On a worn arm support, a link hangs from above the right shoulder and holds the arm's pivot beside it; this part is the link's wall on the wearer's side. Its datum is the pivot's axis at the wall's outboard face, where an 8 mm axle stands. Round the axle a 26 mm bearing washer lies on that face, and an 18 mm cap clamps the axle from the wearer's side. In that face, as (forward, up), two 6 mm spigots of cross posts sit at (−4, 44) and (−39, −5), and an 8 mm lever stub, pressed in, at (−42, 24); the posts' M4 countersunk screws come from the wearer's side and must lie flush. The link's flat top plate passes 74 mm above the datum, and the wall leans 18 degrees from that plate's normal, its foot outward. Two M4 screws come down through the top plate, 44 and 62 mm inboard of the datum and 7 and 3 mm behind it. The posts tie this wall to the link's outer one, which is of 4 mm 7075 and wider. The arm can press down with 100 N, 74 mm inboard of the wall, or be pushed sideways with 100 N at its cuff, up to 220 mm from the pivot. It works in sweat and dust, and 1,000 are needed a year.

One bent plate can be both the wall and the flange under the top plate, which saves a joint. It is laser-cut from 4 mm sheet and bent by 72 degrees at 16 mm inside radius, four times its thickness, which 6061-T6 takes in its hard state.

The load bends the wall with 100 N × 74 mm = 7.4 N m. At the upper post's countersunk hole about 33 mm of width is left: 7.4 N m / 88 mm³ = 84 MPa, against a yield of at least 240. A sideways push on the hanging arm is worse: 100 N × (220 + 44) mm = 26.4 N m at that post. Alone, the wall would yield, at 300 MPa; but the posts make the link's outer wall bend with it and take about half, which leaves 13.2 N m / 88 mm³ = 150 MPa. A stronger alloy isn't needed.

Above the pivot the wall is about 42 mm wide. Toward the rear it grows into a lobe that reaches 64 mm back, to hold the lever's stub and the rear post.

The holes are drilled in a jig after bending, so the axle, stub and posts line up. Those four are then reamed to H7, as the stub's press fit has only 0.03 mm of grip. The post holes are countersunk from the wearer's side. The flange has tapped M4 holes, so no nuts are needed over the shoulder. The plate is tumbled and painted, with the reamed holes, the threads and the washer's seat masked.

The model, in CadQuery:

```python
"""Right inner plate. The origin is on the flange's underside, at its inboard edge; x points outboard, y forward and z up, square to the flange.
The brief's datum, on the pivot's axis, lies at (72.2, 0, -69.9)."""

import math
import cadquery as cq

SCREW_HEAD = {3: 6.72, 4: 8.96, 5: 11.2}
SUNK = 0.1  # a head's depth under its face
MOUTH = 0.3
THRUST_T = 4
AXLE_D = 8
PLATE = 4
BEND_R = 4 * PLATE
BLOCK_T = 9
RECESS_DEPTH = 3
RECESS_FLOOR = BLOCK_T - RECESS_DEPTH
LINK_UNDER = RECESS_FLOOR + THRUST_T
LINK_RUN, BEVEL, BEVEL_BEND, LINK_DROP, GAP = 116, 17, 36, 56, 34.5
LINK_REAR = -39
INNER_FRONT = 7
CHEEK = [(13, -27, 10), (-4, -35, 14), (-64, -1, 16), (-64, 26, 16), (-46, 41, 12)]
INNER_CHEEK = [(INNER_FRONT, 36, 20), (16, 10, 20), (16, -17, 16), (-41, -15, 30), *CHEEK[2:]]
FLANGE_END, FLANGE_SCREWS = 42, [(52, -3), (70, -7)]
ROLLER_AT = (-4, 44)
STOP_POST_AT = (-39, -5)
POST_SPIGOT_D = 6
LEVER_AT = (-42, 24)
INNER_PIVOT_SEAT = 8

ON_INNER = cq.Location((-FLANGE_END, 0, PLATE - LINK_UNDER))
LINK_BEVEL = cq.Location((LINK_RUN, 0, LINK_UNDER), (0, 1, 0), BEVEL_BEND)
LINK_CHEEK = LINK_BEVEL * cq.Location((BEVEL, 0, 0), (0, 1, 0), BEVEL_BEND)
SIDE = ON_INNER * LINK_CHEEK * cq.Location((LINK_DROP, 0, -GAP), (0, 0, 1), 90)

# The bend, from the corner where the outer faces of flange and cheek would meet
BEND = math.radians(2 * BEVEL_BEND)
SIDE_X, _, SIDE_Z = SIDE.toTuple()[0]
INNER_RISE = (PLATE - SIDE_Z) / math.sin(BEND)
CORNER_X = SIDE_X - INNER_RISE * math.cos(BEND)
SETBACK = (BEND_R + PLATE) * math.tan(BEND / 2)
BEND_START = CORNER_X - SETBACK

POSTS, POST_MOUTH = (ROLLER_AT, STOP_POST_AT), (SCREW_HEAD[4] - POST_SPIGOT_D) / 2 + SUNK  # a post's hole is countersunk for its screw


def outline(points, bottom, height):
    """A prism on a polygon of (x, y) or (x, y, radius) corners."""
    body = cq.Workplane("XY", origin=(0, 0, bottom)).polyline([p[:2] for p in points]).close().extrude(height)
    for x, y, *radius in points:
        if radius:
            corner = cq.selectors.NearestToPointSelector((x, y, bottom + height / 2))
            body = body.edges(corner).fillet(radius[0])
    return body


def on_bend(radius, angle):
    """A point of the bend, in the XZ plane."""
    return BEND_START + radius * math.sin(angle), radius * math.cos(angle) - BEND_R


front, rear = INNER_FRONT, LINK_REAR + 4
root = CORNER_X - BEND_R
beyond = root + 2 * BEND_R

# Flange and bend: the side view, trimmed to the plan view
flange = (
    cq.Workplane("XZ")
    .moveTo(-PLATE, 0)
    .lineTo(BEND_START, 0)
    .threePointArc(on_bend(BEND_R, BEND / 2), on_bend(BEND_R, BEND))
    .lineTo(*on_bend(BEND_R + PLATE, BEND))
    .threePointArc(on_bend(BEND_R + PLATE, BEND / 2), (BEND_START, PLATE))
    .lineTo(-PLATE, PLATE)
    .close()
    .extrude(50, both=True)
)
plan = outline(
    [(0, front, 6), (beyond, front), (beyond, rear), (root, rear, 6), (0, rear / 2, 6)],
    -BEND_R,
    BEND_R + 2 * PLATE,
)
flange = (
    flange.intersect(plan)
    .copyWorkplane(cq.Workplane("XY", origin=(0, 0, PLATE)))
    .pushPoints([(x - FLANGE_END, y) for x, y in FLANGE_SCREWS])
    .hole(4)  # M4
)

# Cheek, drawn flat about the pivot with its outer face at z = 0
bend_end = INNER_RISE - SETBACK
cheek = outline(
    [(front, bend_end), *INNER_CHEEK, (rear, LINK_DROP - 10, 12), (rear, bend_end)],
    -PLATE,
    PLATE,
)
cheek = (
    cheek.copyWorkplane(cq.Workplane("XY"))
    .pushPoints([LEVER_AT])
    .cskHole(INNER_PIVOT_SEAT, INNER_PIVOT_SEAT + 2 * MOUTH, 90)
    .copyWorkplane(cq.Workplane("XY"))
    .pushPoints([(0, 0)])
    .cskHole(AXLE_D, AXLE_D + 2 * MOUTH, 90)
    .copyWorkplane(cq.Workplane(cq.Plane((0, 0, -PLATE), (1, 0, 0), (0, 0, -1))))
    .pushPoints([(x, -y) for x, y in POSTS])
    .cskHole(POST_SPIGOT_D, POST_SPIGOT_D + 2 * POST_MOUTH, 90)
)

result = flange.union(cq.Workplane(obj=cheek.val().moved(SIDE)))
```
